The tablet of a ward robot needs a rear housing that hides its cables and ties its end caps to the tilt mechanism. Datum: middle of the tablet's face; x sideways, y rearward, z up.
- Tablet: 152 x 254 x 8, its back at y = 8, to rest softly. Its side keys, z = 87 to 111, must stay free.
- Metal plate: 104 x 90, rear face at y = 16.9, M3 threads at (±44, ±37). A slot in its middle, 32 wide and open at the top, reaches down to z = 17 and lets the cables through.
- Two arms reach the plate from behind: x = ±16.8 to ±24.7, z = −17.8 to 16.2.
- Two 3 mm cables enter at (±9.5, 29) and leave at the middle of the top and bottom edges; they need strain relief.
- End caps: pockets 148.6 wide, ending at z = ±126.3, from y = 10 to 21; M3 screws from behind at (±55, ±118).
- A lift at the lower cap: allow 21 N·m into the plate.
- Disinfectant wipes. Quantity: 40 yearly.

A shallow tray fits between tablet and caps: 148 x 252 mm and 11 deep. It is sintered in PA12 and painted. At 40 a year a mould wouldn't pay. It is printed standing on its long edge, so that it stays flat.

The floor is 2.5 mm. Solid rims, 9 mm wide, run down both long sides. They stiffen the tray and give foam pads a bed behind the tablet. Notches 3 mm deep in the rims free the keys.

Four 10 mm posts stand on the metal plate. The 21 N·m pulls 142 N on each M3 screw there, and under its head the nylon sees about 9 MPa. Four more posts, 9 mm across, hold brass inserts for the caps, because these come off for service.

Openings for the arms leave 0.4 mm all round. A window of 32 x 18 mm lets in the cables, and slots of 16 mm let them out above and below. At z = ±80 small bridges take a cable tie each.

The part in CadQuery (millimetres):

```python
"""Head back."""

import cadquery as cq

SHEET = 1.9
ARM_T = 7.94
CLEAR = {2.2: 2.7, 2.5: 2.9, 3: 3.4, 4: 4.5, 5: 5.5, 6: 6.6}
INSERT_L = {3: 4, 4: 6}
SIDES = (1, -1)  # left, right
BASE_ROWS = [
    (27, 150, -93, 294, 40, 3.4, 2.0),
    (60, 150, -107, 321, 34, 3.9, 2.05),
    (95, 149, -113, 315, 28, 4.3, 2.2),
    (130, 147, -102, 277, 24, 4.3, 2.3),
    (160, 143, -82, 247, 24, 4.2, 2.3),
    (183, 131, -61, 224, 32, 3.9, 2.15),
    (208, 103, -24, 201, 61, 3.3, 2.15),
    (235, 70, 27, 179, 95, 2.6, 2.2),
    (259, 47, 68, 169, 118, 2.2, 2.2),
]
FOOT_Z = BASE_ROWS[-1][0]
MAST_Y = BASE_ROWS[-1][4]
LEAN = 3
MAST = cq.Location((0, MAST_Y, FOOT_Z), (-LEAN, 0, 0))
WORM_Y, TILT_HEIGHT = 26.1, 864
GEAR = MAST * cq.Location((0, -WORM_Y, TILT_HEIGHT))
TILT_AT = cq.Vector(*GEAR.toTuple()[0])
ARM_X = 16.8
ARM_END = 17
HEAD_CABLE = 3
HEAD_AT = cq.Vector(0, 65, 1124)
TABLET_R = 8
BACK_Y, BACK_HALF, BACK_LEDGE, HEAD_WALL = (10, 21), (74, 126), 9, 2.5
PLATE_Y = 15
PLATE_SCREWS = [(x * 44, z * 37) for x in SIDES for z in SIDES]
ARM_Z = TILT_AT.z - HEAD_AT.z
CAP_Z = (111.5, 141)
CAP_SCREW = (55, 118)
KEY_NOTCH = (70, 3, 87)
LEAD_Y, ANCHOR_Z, ANCHOR_W, ANCHOR_BACK = 12.3, 80, 4, 16  # the head's cables are tied to two bridges


def block(x, y, z):
    """A box between two values on each axis."""
    size = [abs(b - a) for a, b in (x, y, z)]
    centre = tuple((a + b) / 2 for a, b in (x, y, z))
    return cq.Workplane("XY").box(*size).translate(centre)


def both(points):
    """Points on the left side, then their twins on the right."""
    return [(side * x, y) for side in SIDES for x, y in points]


def front(y):
    """A plane across the head at that depth, with X to the left and Y up."""
    return cq.Workplane("XZ", origin=(0, y, 0))


(w, h), (y0, y1) = BACK_HALF, BACK_Y
floor = y1 - HEAD_WALL
cap_screws = both([CAP_SCREW, (CAP_SCREW[0], -CAP_SCREW[1])])

part = block((-w, w), (y0, y1), (-h, h)).edges("|Y").fillet(TABLET_R)
part = part.faces(">Y").edges().fillet(2)
part = part.cut(
    block((BACK_LEDGE - w, w - BACK_LEDGE), (y0, floor), (HEAD_WALL - h, h - HEAD_WALL)).edges("|Y").fillet(3)
)

for way in SIDES:
    part = (
        part
        .union(block((BACK_LEDGE - w, w - BACK_LEDGE), (floor - 4, floor), (way * 70 - 1, way * 70 + 1)))
        .cut(block((-8, 8), (y0, floor), (way * (h - 5), way * h)))
        .union(block((-ANCHOR_W / 2, ANCHOR_W / 2), (LEAD_Y + HEAD_CABLE / 2, floor), (way * ANCHOR_Z - 5, way * ANCHOR_Z + 5)))
        .cut(block((-ANCHOR_W / 2, ANCHOR_W / 2), (ANCHOR_BACK, floor), (way * ANCHOR_Z - 2, way * ANCHOR_Z + 2)))
    )

part = (
    part
    .union(front(floor).pushPoints(PLATE_SCREWS).circle(10 / 2).extrude(floor - PLATE_Y - SHEET))
    .cut(front(y1).pushPoints(PLATE_SCREWS).circle(CLEAR[3] / 2).extrude(y1 - y0))
    .union(front(floor).pushPoints(cap_screws).circle(9 / 2).extrude(floor - y0))
    .cut(front(y1).pushPoints(cap_screws).circle((3 + 1) / 2).extrude(INSERT_L[3] + 2))
)

for side in SIDES:
    part = (
        part
        .cut(block((side * (ARM_X - 0.4), side * (ARM_X + ARM_T + 0.4)), (y0, y1), (ARM_Z - ARM_END - 0.4, ARM_Z + ARM_END + 0.4)))
        .cut(block((side * KEY_NOTCH[0], side * w), (y0, y0 + KEY_NOTCH[1]), (KEY_NOTCH[2], CAP_Z[0])))
    )

part = part.cut(front(y1).center(0, 29).rect(32, 18).extrude(HEAD_WALL).edges("|Y").fillet(4))

result = part
```
